Four backup cells sit inside a robot's upper arm, over the hollow joint through which its cables rise. This part carries them.

Positions are x, y from the joint's axis, in the plane of the posts' ends:
- Three posts with M4 threads at (22.2, −53.6), (−41, 41) and (−53.6, −22.2).
- Cells 17 × 45 mm, 23 g each, in two pairs, one on each face, centred at (−11, −54) and lying along y. Each pair's clamp has M3 screws at (−35, −47) and (13, −47).
- A cable cap with M3 screws at (−28, −20) and (−26, 34). Its rim also stands on the plate round a 22 mm corner at (−22, 48), and from there along y = 48 to x = 14.
- Three connectors at x = −42, y = −10, 3 and 16, whose 4 mm snap pegs grip 1.5 mm.
- Leads pass from face to face near (−36, −31) through a bush for a 6 mm hole.
- The cables, a 24 mm bundle, pass this plane near (20, 0) and then run toward −y at x = 32.
- The part goes in along the posts through the arm's opening, where two screw bosses, 11 mm across, stand near (−60, 29) and (−53, −55).

Yearly need: 2,000.

Everything it carries lies on two parallel faces, so a flat plate is enough, laser cut from galvanised steel. The connector pegs ask for 1.5 mm. The load is small, as four cells weigh 92 g.

The outline follows the fixing points, and steps in on the −x side to pass the opening's two bosses. A wide part under the cells reaches from x = −41 to 29, and an arm runs along the −x side to the other two posts. Between them the plate is open toward +x. Its edges stay at x = −12 and y = −27, so the cables rise past it and turn away without being threaded through a hole. Only beyond y = 30, clear of the cables, does the arm reach out to x = 14, to carry the cap's rim.

Both clamps share one pair of 3.4 mm holes, because the cell pairs lie back to back. The posts get 4.5 mm holes, the pegs 4 mm and the bush 6 mm. Corners are rounded to 4 mm, and the plate is tumbled so that no burr cuts a lead. Six more 4 mm holes lie in the wide part.

The part in build123d (millimetres):

```python
"""Battery bracket."""

import math
from dataclasses import dataclass, replace
from build123d import *

CLEARANCE = {2: 2.4, 2.5: 2.9, 3: 3.4, 4: 4.5, 5: 5.5, 6: 6.6, 8: 9}
HEAD = {2: 3.8, 2.5: 4.5, 3: 5.5, 4: 7, 5: 8.5, 6: 10}  # ISO 4762
BOARD = 1.6


@dataclass(frozen=True)
class Bolts:
    """A circle of socket screws: thread, length, number of places, circle, the angle of the first, and the places that stay empty."""

    m: float
    length: float
    count: int
    circle: float
    start: float = 0
    empty: tuple = ()

    @property
    def points(self):
        return [polar(self.circle / 2, self.start + 360 * k / self.count) for k in range(self.count) if k not in self.empty]

    @property
    def name(self):
        return f"Screw M{self.m}x{self.length}"


def polar(radius, angle):
    return radius * math.cos(math.radians(angle)), radius * math.sin(math.radians(angle))


@dataclass(frozen=True)
class Drive:
    """One size of joint drive. Its z is the joint's axis: 0 at the seat of the gear's flange, the output above, the motor below."""

    size: int
    ratio: int
    average: int  # N m that the gear bears as the mean of a day's work
    peak: int
    tilt: int  # N m that the output bearing takes in service
    # strain wave gear with its crossed roller bearing
    flange_d: float
    flange_t: float
    body_d: float
    back: float
    out_d: float
    out_z: float
    cam_w: float
    flange_bolts: Bolts
    # hollow shaft, its two ball bearings, its key, its seal and its wave washer
    bearing: str
    shaft_d: float
    bearing_d: float
    bearing_w: float
    shaft_bore: float
    key: tuple  # width, length
    shaft_seal_d: float
    wave: tuple  # bore, thickness, height at work, height when free, and the newtons that it gives at work
    # frameless motor in its housing
    stator_d: float
    stack: float
    overhang: float
    gap_d: float
    rotor_bore: float
    torque: float
    watts: int
    housing_d: float
    housing_bolts: Bolts
    lead_d: float
    core_d: float
    # brake and encoder
    brake_w: float
    brake_torque: float
    brake_bolts: Bolts
    magnet_d: float
    poles: tuple  # pairs on the master track, and a pole's width
    board_d: float
    # torque sensor
    sensor_d: float
    sensor_t: float
    hub_d: float
    rim_d: float
    spokes: int
    spoke_w: float
    hub_bolts: Bolts
    rim_bolts: Bolts
    dowel_d: float
    amplifier: str
    # the two links
    seat_t: float
    web_t: float
    seal_d: float
    seal_w: float
    grams: tuple  # gear, motor, brake
    amplifier_turn: float = 0
    variant: str = ""  # the same drive with a longer motor

    motor = property(lambda d: f"{d.size}{d.variant}")
    rated = property(lambda d: min(d.average, round(d.torque * d.ratio * EFFICIENCY)))
    large = property(lambda d: d.size > 20)
    cam_foot = property(lambda d: -d.back + 3)
    cam_top = property(lambda d: d.cam_foot + d.cam_w)
    cam_bore = property(lambda d: d.shaft_d + 2)
    cam_press = property(lambda d: 0.05 if d.large else 0.04)  # leaves 0.02 or more in the wave generator's H7 bore, against its thrust
    key_floor = property(lambda d: d.cam_bore / 2 - 0.6 * d.key[0])
    key_name = property(lambda d: f"Key {d.key[0]}x{d.key[0]}x{d.key[1]}")
    journal = property(lambda d: d.shaft_d + 0.01)  # k5 under a bearing
    nose = property(lambda d: d.out_z - SPIGOT - d.wave[2])
    front_bearing = property(lambda d: d.nose - d.bearing_w)
    track_d = property(lambda d: d.cam_bore + 3)  # under the shaft seal
    housing_top = property(lambda d: -d.back + RECESS - NOSE_GAP)
    plate_d = property(lambda d: d.stator_d + 1.5)
    stack_top = property(lambda d: d.housing_top - (PLATE_T if d.large else PLATE_HUB) - END_TURN_ROOM - d.overhang)
    stack_foot = property(lambda d: d.stack_top - d.stack)
    wall_top = property(lambda d: d.stack_foot - d.overhang - END_TURN_ROOM)
    rebate_d = property(lambda d: d.stator_d - 3)  # in the seal plate, for its O-ring
    rear_bearing = property(lambda d: d.wall_top - BEARING_LIP - d.bearing_w)
    housing_end = property(lambda d: d.rear_bearing - BRAKE_PILOT)
    snap_ring = property(lambda d: (d.shaft_d - 1, 1.5, 2.3) if d.large else (d.shaft_d - d.shaft_d / 25, 1.2, 1.75))  # groove, thickness, width
    groove_w = property(lambda d: d.snap_ring[1] + 0.1)
    brake_end = property(lambda d: d.housing_end - d.brake_w)
    brake_seat = property(lambda d: d.shaft_d - 0.5)
    flats = property(lambda d: d.brake_seat - 2 * SHAFT_FLAT)
    flats_top = property(lambda d: d.brake_end + BRAKE_HUB + 1)
    track_r = property(lambda d: d.poles[0] * d.poles[1] / math.pi)
    shaft_end = property(lambda d: d.board_z + MAGNET_SET)
    board_z = property(lambda d: d.brake_end - BRAKE_POST)
    tube_end = property(lambda d: d.board_z - BOARD - GUIDE_LIFT + TUBE_PLAY)
    tube_top = property(lambda d: d.web_z - MOUTH)
    tube_d = property(lambda d: d.shaft_bore - 1)
    tube_bore = property(lambda d: d.tube_d - (3 if d.large else 2))
    tube_seat = property(lambda d: d.tube_d - TUBE_SKIM)
    web_z = property(lambda d: d.out_z + d.sensor_t)
    web_top = property(lambda d: d.web_z + d.web_t)
    web_bore = property(lambda d: d.rim_bolts.circle - HEAD[d.rim_bolts.m] - 3)
    spot_d = property(lambda d: d.rim_bolts.circle + 2 * d.rim_bolts.m + 1.5)
    sleeve_d = property(lambda d: d.flange_d + 2 * SLEEVE_WALL)
    skirt_d = property(lambda d: d.sleeve_d + 2)
    sensor_pilot = property(lambda d: d.flange_t - 1)  # the sensor's rim centres the next link before the seal's lip meets its sleeve
    housing_t = property(lambda d: d.housing_bolts.length - 2 * d.housing_bolts.m + 1)
    board_bolts = property(lambda d: Bolts(2.5 if d.large else 2, 12, 3, d.brake_bolts.circle, 60))
    amplifier_bolts = property(lambda d: replace(AMPLIFIERS[d.amplifier][2], start=d.amplifier_turn))
    dowel_at = property(lambda d: polar(d.rim_bolts.circle / 2, 90))
    gear_dowel_at = property(lambda d: polar(d.flange_bolts.circle / 2, 90))
    dowel_length = property(lambda d: 2 * d.dowel_d + 2)
    dowel_name = property(lambda d: f"Dowel {d.dowel_d}x{d.dowel_length}")
    hub_seat = property(lambda d: d.web_z - d.hub_bolts.m - 0.5)
    spoke_r = property(lambda d: (d.hub_d + d.rim_d) / 4)
    window_w = property(lambda d: (d.rim_d - d.hub_d) / 2)
    root_r = property(lambda d: 1 if d.large else 0.5)  # where a spoke steps up to hub and rim
    window_gap = property(lambda d: math.degrees(math.asin((d.spoke_w + d.window_w) / 2 / d.spoke_r)))
    board_bore = property(lambda d: d.tube_d + 1.5)
    board_flat = property(lambda d: d.housing_d / 2 - 1.5)
    encoder_socket = property(lambda d: polar((d.board_bore + d.board_d) / 4, ENCODER_SOCKET))
    thermistor_socket = property(lambda d: polar(d.board_d / 2 - 4.5, THERMISTOR_SOCKET))
    outlet_z = property(lambda d: (d.stack_foot + d.wall_top) / 2)
    outlet_x = property(lambda d: d.housing_d / 2 - OUTLET_FLAT)
    outlet_d = property(lambda d: 6 if d.large else 5)
    plug = property(lambda d: (32, 14, 10) if d.large else (22, 8.5, 6.5))  # a mated six-pole pair of 4.2 or 2.5 pitch
    plug_x = property(lambda d: (d.tube_d + d.plug[1]) / 2 + 2)
    rim_play = property(lambda d: 0.15 if d.large else 0.1)  # of the sensor in the next link
    earth_angle = property(lambda d: -d.housing_bolts.start - 180 / d.housing_bolts.count)
    earth_at = property(lambda d: polar(d.housing_bolts.circle / 2, d.earth_angle))


EFFICIENCY = 0.65  # of a gear with its seals
SPIGOT = 2.5  # the sensor's pilot in the gear's output; a wave washer lies between it and the front bearing, whose outer ring floats
BEARING_LIP = 1
BRAKE_PILOT = 1.5
RECESS, NOSE_GAP = 2, 0.2  # the motor housing's pilot in the gear, and its gap to the floor, which an O-ring closes
PLATE_T = 2.8
PLATE_HUB = 4.8
END_TURN_ROOM = 2  # from the winding to any metal
OUTLET_FLAT = 0.4
SHAFT_FLAT = 0.6
BRAKE_HUB = 7
BRAKE_POST = 6  # carries the encoder board
MAGNET_SET = 1.3
ENCODER_SOCKET, THERMISTOR_SOCKET = 240, 90  # where they stand on the encoder board
TUBE_SKIM = 0.3
TUBE_PLAY = 1  # at its free end, for heat and damp
MOUTH = 2
GUIDE_LIFT = 5
PLUG_PEG = 4
SLEEVE_WALL = 0.5
AMPLIFIERS = {"large": (76, 36, Bolts(2.5, 16, 2, 54)), "small": (44, 17, Bolts(2, 16, 2, 32))}  # outside, bore, screws
SIZE_32 = Drive(
    size=32, ratio=160, average=280, peak=484, tilt=580,
    flange_d=142, flange_t=11, body_d=115, back=18, out_d=97, out_z=25, cam_w=12, flange_bolts=Bolts(5, 20, 12, 132, 15),
    bearing="6808", shaft_d=40, bearing_d=52, bearing_w=7, shaft_bore=34, key=(3, 10), shaft_seal_d=52, wave=(45, 0.6, 2.4, 4.7, 100),
    stator_d=85, stack=23, overhang=5.5, gap_d=63, rotor_bore=51, torque=2.4, watts=750, housing_d=92, housing_bolts=Bolts(4, 12, 6, 104, 30), lead_d=6.5, core_d=1.8,
    brake_w=16, brake_torque=4, brake_bolts=Bolts(3, 20, 3, 78, 0), magnet_d=56, poles=(64, 1.28), board_d=90,
    sensor_d=132, sensor_t=14, hub_d=86, rim_d=104, spokes=8, spoke_w=3, hub_bolts=Bolts(6, 16, 12, 72, 15), rim_bolts=Bolts(6, 20, 16, 116, 11.25), dowel_d=5, amplifier="large",
    seat_t=18, web_t=9, seal_d=150, seal_w=5, grams=(3100, 650, 520))
STANDOFF_M = 4
STANDOFF_ANGLES = (-67.5, 135, 202.5)
STANDOFF_POINTS = [polar(SIZE_32.rim_bolts.circle / 2, a) for a in STANDOFF_ANGLES]
BRACKET_T = 1.5
BRACKET = ((29, -66), (29, -27), (-12, -27), (-12, 30), (14, 47), (14, 56), (-39, 50), (-51, 36), (-53, 20), (-60, 8), (-60, -29), (-41, -40), (-41, -66))
GROMMET_AT, GROMMET_HOLE = (-36, -31), 6
BRACKET_HOLES = ((-35, -59), (24, -38), (-20, -58), (0, -58), (-20, -38), (0, -38))
CELL_D = 17
CELL_X = -11
CLAMP_T = 1
CLAMP_Y = -47
CLAMP_HALF = CELL_D + 0.5
CLAMP_SCREWS = tuple((CELL_X + side * (CLAMP_HALF + CLAMP_T + 5.5), CLAMP_Y) for side in (-1, 1))
PLUGS = ((-42, -10), (-42, 3), (-42, 16))
CAP_EARS = ((-28, -20), (-26, 34))


def bracket_outline():
    with BuildSketch() as outline:
        Polygon(*BRACKET, align=None)
        fillet(outline.vertices(), 4)
        for points, hole in ((STANDOFF_POINTS, CLEARANCE[STANDOFF_M]), (CLAMP_SCREWS + CAP_EARS, CLEARANCE[3]), (PLUGS, PLUG_PEG), ([GROMMET_AT], GROMMET_HOLE), (BRACKET_HOLES, 4)):
            with Locations(*points):
                Circle(hole / 2, mode=Mode.SUBTRACT)
    return outline.sketch


with BuildPart() as part:
    extrude(bracket_outline(), BRACKET_T, dir=(0, 0, 1))

result = part.part
```
